We need the underside skin of the drone's right inner wing and boom, 60 a year. Measure outboard from the centre line, aft from the rotors' middle, and up from the ground.

- It meets the upper skin at height 212, the belly skin at 104 to 118 outboard, and the outer wing at 395 with a 0.6 mm gap.
- The boom is centred 323 outboard, 44 wide in its plain part, with its underside at 183 to 186 under wing and front motor. Its open mouth is at -572; its closed tail ends near 628.
- Wing ribs lie 0.8 mm under the outer surface.
- Four leg lugs, 8 mm wide and from height 193.5 to 216.5, pass the boom's inboard side at -290, -234, 212 and 268. They sit on a carbon tube, which the skin must be free to outgrow over 40 °C.
- A key must reach motor screws on a 25 mm circle at -537 and 539, and an M4 screw at 379 outboard, 43 aft.

It also carries wing twist, and stands in sun and damp.

The brief wants a large, light, weatherproof skin in small numbers, with no laminating. I form it from ASA sheet over a simple mould, then rout and paint it. Cutting the body at height 212 leaves a tray only about 40 mm deep, which draws evenly and lifts straight off.

The finished wall is 0.7 mm, so 0.1 mm remains for glue over the ribs. Wing and boom are one piece, because a seam between them would lie where the boom's loads enter.

The lug notches are 11 mm long for 8 mm lugs. ASA outgrows carbon by about 0.09 mm per metre and degree; from the wing to the farthest lug, some 0.32 m, that is 1.2 mm over 40 °C, within the 1.5 mm on each side of a notch's straight part. But at the lugs' lower edge, at height 193.5, the notch's 3.2 mm corner radii leave only about 0.2 mm on each side, so as drawn the warm skin jams on the lugs. The notches must be made 14 mm long before any skin is routed; that leaves 1.7 mm there.

Two 34 mm holes clear the motor screws' heads, which span about 31 mm. A 10 mm hole admits the key for the M4 screw.

The part in build123d (millimetres):

```python
"""Right lower shell."""

import math
from bisect import bisect
from functools import cache
from build123d import *

LEFT, RIGHT = 1, -1
SIDES = (LEFT, RIGHT)
UP, DOWN = 1, -1
WALL = 0.7
BOND = 0.1
WING_Z = 212
SEAM_X, SEAM_GAP = 395, 0.6
SEAM_LEAD, SEAM_TRAIL = -126, 170
LEAD_SWEEP, TRAIL_SWEEP = 25, 18
TIP_X = 1150
SEAM_UP, TIP_UP = 27, 14.5
SEAM_DOWN, TIP_DOWN = 11, 8  # underside of the section
TRAIL_HALF = 1.1
CREST = 0.3  # share of the chord at which the section is thickest
REFLEX = 1.15
ROOT_BLEND = (95, 95, 42, 36, 14, 14, 4)
TIP_BLEND = (1178, 42, 24, 0, 14, 8, 7)
BOOM_BLEND, BOOM_FILLET = 20, 8  # growth of both edges and of the underside at the booms
FUSELAGE = [
    (-541, 7, 7, 188, 181, 174),
    (-520, 43, 43, 223, 183, 163),
    (-470, 80, 76, 261, 189, 162),
    (-390, 101, 87, 291, 200, 158),
    (-290, 114, 92, 313, 211, 144),
    (-225, 121, 96.5, 324, 212, 138),
    (-165, 125, 99, 331, 212, 140),
    (-30, 121, 94, 340, 212, 143),
    (90, 98, 83, 344, 212, 166),
    (130, 89, 77, 343, 219, 180),
    (170, 79, 70, 338, 235, 197),
    (240, 55, 49, 323, 266, 232),
    (272, 31, 31, 311, 280, 249),
]
NOSE_Y, NOSE_Z = FUSELAGE[0][0], FUSELAGE[0][4]
TAIL_Y, TAIL_Z = FUSELAGE[-1][0], FUSELAGE[-1][4]
SHOULDER = (0.12, 0.6)  # shares of the height between which the side draws in to the hump
PARTING = [(NOSE_Y, NOSE_Z), (-295, WING_Z), (118, WING_Z), (TAIL_Y, TAIL_Z)]
PARTING_HALF, PARTING_RAMP = 130, 45
COVER_Y, COVER_HALF, COVER_GAP = -165, 104, 0.6
NOSE_JOINT = (118, -280)  # the centre skin is bonded from six mouldings, which meet in the wing roots
BOOM_X = 323
BOOM_HALF = 22
BOOM = [
    (-590, 27, 223, 185),
    (-545, 29, 224, 183),
    (-490, 26, 224, 184),
    (-420, BOOM_HALF, 224, 186),
    (420, BOOM_HALF, 224, 186),
    (470, 25, 227, 186),
    (520, 30, 236, 186),
    (555, 28, 236, 189),
    (595, 20, 228, 196),
    (620, 11, 220, 203),
    (628, 4, 216, 208),
]
BOOM_FULLNESS = (2.5, 3)  # above and below the wing plane
CAP_Y = -572
SPAR_Y, SPAR_Z, SPAR_SWEEP = -205, 223.5, 23
SPAR_DROOP = 1  # the spars' plane falls aft, so that they pass over the boom tubes and end in the middle of the thin tips
LOCK_AT = (50, 210)
LOCK_REACH = 17
LOCK_ACCESS = 10
FRONT, REAR = -1, 1
CORNERS = [(side, end) for end in (FRONT, REAR) for side in SIDES]
ROTOR_Y, MOTOR_TILT, MOTOR_RAKE = 538, 3, 4  # the motors lean outward and forward
TUBE_Z = 199
MOTOR_ACCESS = 34
LEG_Y = {FRONT: -262, REAR: 240}
LEG_SCREWS = (56, 16)
LUG_WIDTH = 8
NOTCH = (9, LUG_WIDTH + 3)


def tan(angle):
    return math.tan(math.radians(angle))


def cos(angle):
    return math.cos(math.radians(angle))


def sin(angle):
    return math.sin(math.radians(angle))


def spaced(first, last, count):
    return [first + (last - first) * k / (count - 1) for k in range(count)]


def faired(rows, keys, at):
    """The row at a place between the given ones, on curves that never overshoot them."""
    rates = [[(v - u) / (q - p) for u, v in zip(a, b)] for a, b, p, q in zip(rows, rows[1:], keys, keys[1:])]
    slopes = [rates[0], *([2 * p * q / (p + q) if p * q > 0 else 0 for p, q in zip(a, b)] for a, b in zip(rates, rates[1:])), rates[-1]]
    k = min(max(bisect(keys, at) - 1, 0), len(rows) - 2)
    h = keys[k + 1] - keys[k]
    t = (at - keys[k]) / h
    return [(1 + 2 * t) * (1 - t) ** 2 * a + t * (1 - t) ** 2 * h * p + t * t * (3 - 2 * t) * b + t * t * (t - 1) * h * q
            for a, b, p, q in zip(rows[k], rows[k + 1], slopes[k], slopes[k + 1])]


def inset(outline, at, depth, closed):
    """The points of outline(at), moved within their plane until they lie depth under the surface."""
    step = 0.05
    points, before, after = ([Vector(p) for p in outline(at + k * step)] for k in (0, -1, 1))
    moved = []
    for k, point in enumerate(points):
        way = Vector()
        if closed or k > 0:
            way += (point - points[k - 1]).normalized()
        if closed or k < len(points) - 1:
            way += (points[(k + 1) % len(points)] - point).normalized()
        inward = Vector(-way.Y, way.X).normalized()
        slope = (after[k] - before[k]).dot(inward) / (2 * step)
        moved.append(point + inward * depth * math.hypot(1, slope))
    return moved


def section(points, closed, plane=Plane.XY):
    """A smooth ring through the points, or an aerofoil with a blunt trailing edge."""
    points = [plane.from_local_coords(Vector(p)) for p in points]
    curve = Edge.make_spline(points, periodic=closed, parameters=list(range(len(points) + closed)))
    return Wire([curve] if closed else [curve, Edge.make_line(points[-1], points[0])])


def lofted(wire_at, *runs):
    """One solid of several lofts, each through its run of stations."""
    first, *rest = (Solid.make_loft([wire_at(at) for at in run]) for run in runs)
    return first.fuse(*rest, glue=True) if rest else first


def across(y):
    """The plane across the aircraft at y; its normal points forward."""
    return Plane.XZ.offset(-y)


def ring_turns(count):
    return spaced(-90, 270, count + 1)[:-1]


TAIL_OPENING_Y = TAIL_Y - 1.5
NOSE_POLE, TAIL_POLE = NOSE_Y - 0.6, TAIL_Y + 14  # where the rounded ends would close


def fuselage_turn(y):
    return math.acos(1 - 2 * (y - NOSE_POLE) / (TAIL_POLE - NOSE_POLE))


def fuselage_outline(y):
    _, half, hump, top, mid, belly = faired(FUSELAGE, [fuselage_turn(row[0]) for row in FUSELAGE], fuselage_turn(y))
    points = []
    for turn in ring_turns(40):
        waist = min(max((sin(turn) - SHOULDER[0]) / (SHOULDER[1] - SHOULDER[0]), 0), 1)
        width = half - (half - hump) * waist * waist * (3 - 2 * waist)
        points.append((width * cos(turn), mid + sin(turn) * (top - mid if sin(turn) > 0 else mid - belly)))
    return points


def fuselage_section(y, depth, plane=Plane.XY):
    return section(inset(fuselage_outline, y, depth, True), True, plane)


@cache
def fuselage_body(depth=0):
    turns = spaced(fuselage_turn(NOSE_Y + 1.5 * depth), fuselage_turn(TAIL_Y - depth), 32)
    stations = [NOSE_POLE + (TAIL_POLE - NOSE_POLE) * (1 - math.cos(turn)) / 2 for turn in turns]
    return lofted(lambda y: fuselage_section(y, depth, across(y)), stations)


def boom_outline(y):
    _, half, top, bottom = faired(BOOM, [row[0] for row in BOOM], y)
    points = []
    for turn in ring_turns(24):
        power, height = (BOOM_FULLNESS[0], top - WING_Z) if sin(turn) > 0 else (BOOM_FULLNESS[1], WING_Z - bottom)
        reach = (abs(cos(turn)) ** power + abs(sin(turn)) ** power) ** (-1 / power)
        points.append((BOOM_X + half * reach * cos(turn), WING_Z + height * reach * sin(turn)))
    return points


@cache
def boom_body(depth=0):
    front, rear, end = BOOM[3][0], BOOM[4][0], BOOM[-1][0]
    tail = [rear + (end - depth - rear) * sin(turn) / sin(70) for turn in spaced(0, 70, 24)]
    ring = lambda y: section(inset(boom_outline, y, depth, True), True, across(y))
    straight = Solid.extrude(Face(ring(front)), (0, rear - front, 0))
    return straight.fuse(lofted(ring, spaced(CAP_Y - 8 + depth, front, 8)), lofted(ring, tail), glue=True)


def thickness(share):
    """Half thickness of a NACA four-digit section along its chord, 1 at the crest."""
    return 2.969 * math.sqrt(share) - 1.26 * share - 3.516 * share ** 2 + 2.843 * share ** 3 - 1.036 * share ** 4


def camber(share):
    """A mean line that is reflexed at its tail, 1 at the crest."""
    return share * (1 - share) * (1 - REFLEX * share) / (CREST * (1 - CREST) * (1 - REFLEX * CREST))


def aerofoil_height(row, share, way):
    _, _, up, down, heel = row
    return (up - down) / 2 * camber(share) + way * ((up + down) / 2 * thickness(share) + heel * share ** 2)


def aerofoil(row, short=0, count=33):
    """From the trailing edge over the top and back underneath. row: leading edge, trailing edge, top, underside, heel."""
    lead, trail = row[:2]
    points = []
    for turn in spaced(-1, 1, count):
        share = (0.75 * (1 - cos(90 * turn)) + 0.25 * abs(turn) ** 3) * (1 - short / (trail - lead))
        points.append((lead + share * (trail - lead), aerofoil_height(row, share, UP if turn < 0 else DOWN)))
    return points


def wing_row(x):
    out = (x - SEAM_X) / (TIP_X - SEAM_X)
    root = max(1 - (x - ROOT_BLEND[0]) / ROOT_BLEND[1], 0) ** 3
    tip = max(1 - (TIP_BLEND[0] - x) / TIP_BLEND[1], 0) ** 3
    boom = 1 / (1 + ((x - BOOM_X) / (BOOM_HALF + 1)) ** 6)
    fore, aft, top, under, heel = (root * a + tip * b for a, b in zip(ROOT_BLEND[2:], TIP_BLEND[2:]))
    return (SEAM_LEAD + (x - SEAM_X) * tan(LEAD_SWEEP) - fore - boom * BOOM_BLEND,
            SEAM_TRAIL + (x - SEAM_X) * tan(TRAIL_SWEEP) + aft + boom * BOOM_BLEND,
            SEAM_UP + (TIP_UP - SEAM_UP) * out + top,
            SEAM_DOWN + (TIP_DOWN - SEAM_DOWN) * out + under + boom * BOOM_FILLET,
            TRAIL_HALF + heel)


def wing_section(x, depth, plane=Plane.XY):
    points = inset(lambda at: aerofoil(wing_row(at), depth), x, depth, False)
    return section([p + Vector(0, WING_Z) for p in points], False, plane)


def wing_body(depth, *runs):
    return lofted(lambda x: wing_section(x, depth, Plane.YZ.offset(x)), *runs)


def inner_wing_body(depth):
    root, plain, near_boom = ROOT_BLEND[0] - 15 + depth, ROOT_BLEND[0] + ROOT_BLEND[1], 2 * BOOM_X - SEAM_X
    return wing_body(depth, spaced(root, plain, 7), (plain, near_boom), spaced(near_boom, SEAM_X + 7 - depth, 22))


@cache
def centre_body(depth=0):
    """Fuselage, inner wings and booms as one solid, or the room at a depth inside them."""
    side = inner_wing_body(depth) + boom_body(depth)
    return fuselage_body(depth) + [side, side.mirror(Plane.YZ)]


def beyond_parting(way, gap):
    """All that lies more than gap above or below the parting of the centre shells. Beside nose and tail it ramps back to the wing plane."""
    far = 700
    level = [(y, WING_Z) for y, _ in PARTING]

    def profile(x, line):
        edge = [(y, z + way * gap) for y, z in [(-far, line[0][1]), *line, (far, line[-1][1])]]
        return Wire.make_polygon([(x, y, z) for y, z in [*edge, (far, WING_Z + way * far / 2), (-far, WING_Z + way * far / 2)]])

    stations = [(-far, level), (-PARTING_HALF - PARTING_RAMP, level), (-PARTING_HALF, PARTING)]
    stations += [(-x, line) for x, line in reversed(stations)]
    return Solid.make_loft([profile(x, line) for x, line in stations], ruled=True)


@cache
def centre_skin():
    """The centre section's skin, open at the seams, the boom mouths and the tail."""
    with BuildPart() as skin:
        add(centre_body())
        add(centre_body(WALL), mode=Mode.SUBTRACT)
        with BuildSketch():
            with Locations((0, CAP_Y + BOND)):
                Rectangle(2 * SEAM_X - SEAM_GAP, 1300, align=(Align.CENTER, Align.MIN))
            with Locations((0, TAIL_OPENING_Y)):
                Rectangle(2 * COVER_HALF, 50, align=(Align.CENTER, Align.MIN), mode=Mode.SUBTRACT)
        extrude(amount=400, mode=Mode.INTERSECT)
    return skin.part


@cache
def centre_half(way):
    return centre_skin() & beyond_parting(way, BOND / 2)


def swept_plane(point):
    """At a point of the left side: z runs outward along the spar, x aft and y up."""
    aft, out = (Vector(way).rotate(Axis.X, -SPAR_DROOP) for way in ((-sin(SPAR_SWEEP), cos(SPAR_SWEEP)), (cos(SPAR_SWEEP), sin(SPAR_SWEEP))))
    return Plane(point, x_dir=aft, z_dir=out)


def spar_plane(along):
    return swept_plane((0, SPAR_Y, SPAR_Z)).offset(along)


def seam_plane(at):
    return swept_plane((SEAM_X, *at))


LOCK_PLANE = Plane(seam_plane(LOCK_AT).offset(-LOCK_REACH).origin, x_dir=spar_plane(0).z_dir, z_dir=-spar_plane(0).y_dir)


def seat_plane(side, end):
    """On the boom tube under a lift motor: z along the motor's axis, y toward the wing."""
    up = Vector(side * tan(MOTOR_TILT), -tan(MOTOR_RAKE), 1)
    return Plane((side * BOOM_X, end * ROTOR_Y, TUBE_Z), x_dir=Vector(0, -end, 0).cross(up), z_dir=up)


def lug_places():
    return [(side, LEG_Y[end] + way * LEG_SCREWS[0] / 2) for side, end in CORNERS for way in (-1, 1)]


def motor_access_centre(side, end):
    """Under a lift motor, where a key reaches its screws and a finger its plug."""
    return tuple(seat_plane(side, end).offset(BOOM[1][3] - TUBE_Z).origin)[:2]


def leg_notches():
    """Where the leg lugs come through the left boom's inboard side."""
    with BuildSketch() as plan:
        with Locations([(BOOM_X - BOOM_HALF, y) for side, y in lug_places() if side == LEFT]):
            RectangleRounded(*NOTCH, 3.2)
    return plan.sketch


def nose_edge(grow=0):
    """The left half of the nose shell's plan, from the cover's corner forward."""
    x, y = NOSE_JOINT
    return [(COVER_HALF + COVER_GAP / 2 + grow, COVER_Y - COVER_GAP / 2), (x + grow, y), (x + grow, NOSE_Y - 20)]


def root_edge(grow=0):
    """The inboard edge of the left upper and lower shells, from tail to nose."""
    edge = nose_edge(grow)
    return [(edge[0][0], TAIL_Y), *edge]


def side_plan():
    with BuildSketch() as plan:
        Polygon(*root_edge(), (200, -700), (500, -700), (500, 700), (200, 700), align=None)
        add(leg_notches(), mode=Mode.SUBTRACT)
    return plan.sketch


@cache
def make_left_lower_shell():
    with BuildPart() as shell:
        add(centre_half(DOWN))
        split(bisect_by=Plane.XY.offset(WING_Z - BOND), keep=Keep.BOTTOM)
        with BuildSketch():
            add(side_plan())
            with Locations([motor_access_centre(LEFT, end) for end in (FRONT, REAR)]):
                Circle(MOTOR_ACCESS / 2, mode=Mode.SUBTRACT)
            with Locations(tuple(LOCK_PLANE.origin)[:2]):
                Circle(LOCK_ACCESS / 2, mode=Mode.SUBTRACT)
        extrude(amount=400, mode=Mode.INTERSECT)
    return shell.part


result = mirror(make_left_lower_shell(), Plane.YZ)
```
